Cover the harness groove on the outside of a robot's lower arm. Zero is the shoulder axis, with x forward and z up the arm. The groove is about 52 mm wide and the harness enters and leaves it at its ends. The arm's outer face is flat from z 180 to 435. Below that it is left as cast and falls away toward the hub, by 3.5 mm at z 150, 12 mm at z 120 and 24 mm at z 90, and the cover should follow it down to about z 90. M4 threads are at (−65, 198), (3, 198), (−74, 300), (−8, 300), (−74, 408) and (−8, 408). A 6 mm cable running along the outside is tied at (−50, 400) and (−32, 185). People handle the arm here, and the harness carries 200 V, so the cover must be earthed. The arm is earthed, and its flat face is bare metal on which the cover lies dry. 1,500 a year.

One piece of 2 mm DC01 sheet covers both the flat and the slope. The flat part is held by six screws in two rows, one on each side of the groove. At z 160 the sheet bends 13° inward, and its tail then drops about 16 mm by z 90. That leaves about 1.2 mm over the arm at z 150, 2.8 mm at z 120 and 7.5 mm at z 90. A bend at z 165 would leave less than 0.1 mm at z 150, and a casting slightly proud there would touch the tail and hold the cover off its face. The inner bend radius is 2 mm, equal to the sheet. Two pairs of 4.5 mm holes, 11 mm apart, let ties hold the outside cable. Laser cutting and one bend need no dedicated tool. The edges are polished off because hands touch them, and the cover is painted, but the inside of its flat part is masked and stays bare, so that it earths through the arm.

The part in CadQuery (millimetres):

```python
"""Lower arm cover. Flat on the arm, with a tail bent in to follow it toward the hub."""

import math
import cadquery as cq

TIE_HOLE = 4.5
CLEAR = {3: 3.4, 4: 4.5, 5: 5.5, 6: 6.6, 8: 9, 10: 11, 12: 13.5, 16: 18}
CENTRE = (0, 0)


def polar(r, angle, at=CENTRE):
    return at[0] + r * math.cos(math.radians(angle)), at[1] + r * math.sin(math.radians(angle))


def ring(pcd, count, at=CENTRE, start=0):
    return [polar(pcd / 2, start + 360 * k / count, at) for k in range(count)]


SHEET_T = 2
ARM_COVER_FACE = -150
ARM_COVER = [(-54, 90, 6), (34, 90, 6), (19, 156, 0), (17, 180, 0), (3, 270, 300), (3, 422, 8), (-42, 422, 10), (-60, 434, 10), (-86, 434, 14), (-85, 270, 300), (-73, 180, 0), (-72, 156, 0)]
ARM_COVER_KINK, ARM_COVER_ANGLE = 160, 13  # low enough for the tail to clear the cast slope at z 150
ARM_COVER_SCREWS = [(-65, 198), (3, 198), (-74, 300), (-8, 300), (-74, 408), (-8, 408)]
ARM_COVER_TIES = {"arm high": ((-50, 400), 272), "arm low": ((-32, 185), 278)}  # holes


def corners(points):
    """For each corner (u, v, radius): where its arc begins, its middle and its end; a sharp corner gives one point."""
    out = []
    for before, here, after in zip(points[-1:] + points[:-1], points, points[1:] + points[:1]):
        p, r = cq.Vector(*here[:2]), here[2] if len(here) > 2 else 0
        a, b = (cq.Vector(*before[:2]) - p).normalized(), (cq.Vector(*after[:2]) - p).normalized()
        half = math.acos(max(-1, min(1, a.dot(b)))) / 2
        arc = [p + a * (r / math.tan(half)), p + (a + b).normalized() * (r / math.sin(half) - r), p + b * (r / math.tan(half))] if r else [p]
        out.append([(q.x, q.y) for q in arc])
    return out


def contour(plane, points):
    """A closed outline of lines and corner arcs."""
    arcs = corners(points)
    outline = plane.moveTo(*arcs[0][-1])
    for arc in arcs[1:] + arcs[:1]:
        outline = outline.lineTo(*arc[0])
        if len(arc) == 3:
            outline = outline.threePointArc(arc[1], arc[2])
    return outline.close()


def tie_holes(at, angle, apart=11):
    """Two holes, either side of a cable that runs at an angle."""
    return ring(apart, 2, at, angle + 90)


inner, kink = ARM_COVER_FACE, (ARM_COVER_FACE, ARM_COVER_KINK)
tail = polar(100, ARM_COVER_ANGLE - 90, kink)
knee = (inner - SHEET_T, ARM_COVER_KINK - SHEET_T * math.tan(math.radians(ARM_COVER_ANGLE / 2)), 2 * SHEET_T)
section = [(inner, 450), (*kink, SHEET_T), tail, polar(SHEET_T, ARM_COVER_ANGLE + 180, tail), knee, (inner - SHEET_T, 450)]

sheet = contour(cq.Workplane("YZ", origin=(-100, 0, 0)), section).extrude(150)
blank = contour(cq.Workplane("XZ", origin=(0, inner + 40, 0)), ARM_COVER).extrude(45)

drilling = cq.Workplane("XZ", origin=(0, inner + 1, 0))
screws = drilling.pushPoints(ARM_COVER_SCREWS).circle(CLEAR[4] / 2).extrude(6)
ties = (
    drilling.pushPoints([at for tie in ARM_COVER_TIES.values() for at in tie_holes(*tie)])
    .circle(TIE_HOLE / 2)
    .extrude(6)
)

result = sheet.intersect(blank).cut(screws).cut(ties)
```
